This piece joins two steel plates that carry an X-ray tube head on its slide, and it houses what lies between them. It will be welded to both. Datum: the swivel axis, on the front face of the rear plate; distances run forward.

The front plate, 160 mm square, begins at 82 mm. On the axis lie a brake, 128 mm in diameter, up to 42 mm, and a detent disc, 124 mm in diameter, from 57 to 72 mm. An M12 ball plunger, 26 mm long, points down at the disc's rim from above, at 64.5 mm. It is set in height and position between two nuts 6 mm high. The brake's lead, 3 mm thick, leaves upward, 50 mm to the left, through a snap-in grommet for a 12 mm hole.

The head loads the rear end with 310 N m and 600 N, in any direction as the arm turns. One per stand, 120 a year.

Two square plates at a fixed distance, with round parts between them, call for a short length of square tube. I take 160 × 160 × 4 mm in S235, which welds well and matches the front plate's outline. It is sawn to 82 mm, drilled, and painted after welding.

What it houses sets the size. Inside, the walls are 76 mm from the axis. That clears the brake by 12 mm and leaves 14 mm above the detent disc for the plunger's inner nut. Strength does not decide: as the arm turns, the 310 N m also bends the tube across its diagonal, where its section modulus is least, 90,000 mm³, and that makes 3.4 MPa.

The top wall has two holes. The plunger's is 13 mm for a 12 mm thread, so that it can be shifted to meet the detents before its nuts are tightened. The lead's is 12 mm, halfway along and 50 mm to the side.

The part in CadQuery (millimetres):

```python
"""Support box. Its origin is the brief's datum; z runs forward, x right and y up, so what faces BACK here is in the top wall."""

import cadquery as cq

GUIDE_30_TOP = 45  # ISO 12090 profile rail, size 30
SLIDER_T = 12
NECK_PLATE = 10
SPIGOT_L = 4
WHEEL_HUB_L = 16
WHEEL_W = 15
SUPPORT_Y, SUPPORT_W, SUPPORT_WALL, SUPPORT_L, SUPPORT_FOOT_T = -GUIDE_30_TOP - SLIDER_T, 160, 4, 82, 8
SUPPORT_NOSE = SUPPORT_Y - SUPPORT_FOOT_T - SUPPORT_L - NECK_PLATE
PLUNGER_HOLE, SUPPORT_WAY_X, SUPPORT_WAY_D = 13, -50, 12  # the plunger is set to the disc in a wide hole, between two nuts
PLUNGER_Y = SUPPORT_NOSE + SPIGOT_L + WHEEL_HUB_L + WHEEL_W / 2


def box_tube(width, height, wall, length):
    outer = cq.Workplane("XY").rect(width, height).extrude(length).edges("|Z").fillet(2 * wall)
    inner = (
        cq.Workplane("XY")
        .rect(width - 2 * wall, height - 2 * wall)
        .extrude(length)
        .edges("|Z")
        .fillet(wall)
    )
    return outer.cut(inner)


def top_hole(x, z, diameter):
    return (
        cq.Workplane("XZ", origin=(0, SUPPORT_W / 2, 0))
        .moveTo(x, z)
        .circle(diameter / 2)
        .extrude(2 * SUPPORT_WALL)
    )


box = (
    box_tube(SUPPORT_W, SUPPORT_W, SUPPORT_WALL, SUPPORT_L)
    .cut(top_hole(0, SUPPORT_Y - SUPPORT_FOOT_T - PLUNGER_Y, PLUNGER_HOLE))
    .cut(top_hole(SUPPORT_WAY_X, SUPPORT_L / 2, SUPPORT_WAY_D))
)

result = box
```
